- Purpose: a coloured accent on the white side guard of a toy's remote, right of its keys.
- It lies on a flat, raised field. Corners of the field (x from the remote's middle, z from its lower end, mm): 18.4, 105.3; 18.4, 81.7; 29.9, 73.3; 29.9, 84; 28.8, 86; 28.8, 104; 29.1, 113.7.
- The field will get a recess, 0.5 mm deep, to whatever outline is chosen, with 0.1 mm of gap.
- White should show round the accent, and within it if possible, without a second colour or any printing.
- No load but fingers and drops. It must have no edge that a nail can lift.
- 100,000 a year.

The field is a tall shape with slanted ends, so the trim follows it as a bracket: an upright band about 4 mm wide, with an arm at each end that runs outwards. It keeps about 0.8 mm from the field's inner edge, so a white border remains.

A slot runs along the whole bracket and right through it. The white guard shows in the slot, which gives the second colour for nothing. On the upright, 1.3 mm of trim is left on each side of a 1.5 mm slot, enough to fill in the mould and to handle.

The trim is 1 mm thick. Half of it sits in the recess, which takes knocks from the side and hides the lower edge from fingernails all round the outside. Inside the slot, a recess cut to the outer outline alone would leave the lower edge bare on its floor, and at 1.5 mm or more the slot is wide enough for a nail to reach it. So the recess has to follow the slot as well: the designer of the remote's front is asked to leave the guard standing in it, 0.5 mm high and with the same 0.1 mm of gap. On the upright that makes a white island 1.3 mm wide. The model below draws only the trim, whose slot fits over the island. The trim is moulded in coloured ABS, which cements well into an ABS shell. A flat piece with straight walls needs only a simple mould.

The part in build123d (millimetres):

```python
"""Right upper trim."""

import math
from build123d import *

REMOTE_FRONT = -10
UPPER_TRIM = ((27.6, 111), (19.2, 104.3), (19.2, 82.2), (28.6, 75.2), (28.6, 82.3), (23.3, 86), (23.3, 100.7), (27.9, 104.2))
# The guard is to be left standing in the slot, 0.1 inside this outline
UPPER_TRIM_SLOT = ((26.2, 108), (20.5, 103.5), (20.5, 83), (27.2, 78.4), (27.2, 81.5), (22, 85.3), (22, 101.4), (26.3, 104.7))
TRIM_T = 1
RECESS = 0.5
GUARD_H = 1.2
TRIM_Y = REMOTE_FRONT + RECESS  # floor of a recess in the remote's front, which faces -y; on the raised guard it lies GUARD_H further out


def spot(axis, u, v, w):
    """The point w along an axis, at u, v across it: (y, z) across x, (x, z) across y, (x, y) across z."""
    return Vector(*{"x": (w, u, v), "y": (u, w, v), "z": (u, v, w)}[axis])


def grown(outline, by):
    """An outline (corners u, v and radius) moved outward all round."""
    corners = [Vector(*p[:2]) for p in outline]
    hand = math.copysign(1, sum(a.cross(b).Z for a, b in zip(corners, corners[1:] + corners[:1])))
    out = []
    for k, p in enumerate(outline):
        before, after = (corners[k] - corners[k - 1]).normalized(), (corners[(k + 1) % len(corners)] - corners[k]).normalized()
        corner = corners[k] + Vector(before.Y + after.Y, -before.X - after.X) * (hand * by / (1 + before.dot(after)))
        radius = p[2] if len(p) > 2 else 0
        out.append((corner.X, corner.Y, radius and max(radius + by * math.copysign(1, hand * before.cross(after).Z), 0.3)))
    return tuple(out)


def wire(axis, outline, w):
    """A closed outline of lines and corner arcs, at w along the axis."""
    corners, runs = [spot(axis, *p[:2], w) for p in outline], []
    for k, p in enumerate(outline):
        here, radius = corners[k], p[2] if len(p) > 2 else 0
        back, on = corners[k - 1] - here, corners[(k + 1) % len(corners)] - here
        angle = math.radians(back.get_angle(on)) / 2
        reach = min(radius / math.tan(angle), 0.49 * back.length, 0.49 * on.length)
        crown = (back.normalized() + on.normalized()).normalized() * reach * (1 - math.sin(angle)) / math.cos(angle)
        runs.append([here + back.normalized() * reach, here + crown, here + on.normalized() * reach] if radius else [here])
    edges = []
    for run, following in zip(runs, runs[1:] + runs[:1]):
        if len(run) > 1:
            edges.append(Edge.make_three_point_arc(*run))
        edges.append(Edge.make_line(run[-1], following[0]))
    return Wire(edges)


def prism(axis, outline, start, end, draft=0.0):
    """An outline drawn along an axis from start to end; with a positive draft it widens on the way."""
    if not draft:
        return Solid.extrude(Face(wire(axis, outline, start)), spot(axis, 0, 0, end - start))
    return Solid.make_loft([wire(axis, outline, start), wire(axis, grown(outline, abs(end - start) * math.tan(math.radians(draft))), end)],
                           ruled=True)


def cut(*solids):
    add(list(solids), mode=Mode.SUBTRACT)


def left_or_right(part, hand):
    return part if hand > 0 else part.mirror(Plane.YZ)


hand = 1

with BuildPart() as trim:
    add(prism("y", UPPER_TRIM, TRIM_Y - GUARD_H, TRIM_Y - GUARD_H - TRIM_T))
    cut(prism("y", UPPER_TRIM_SLOT, TRIM_Y, TRIM_Y - 3))

result = left_or_right(trim.part, hand)
```
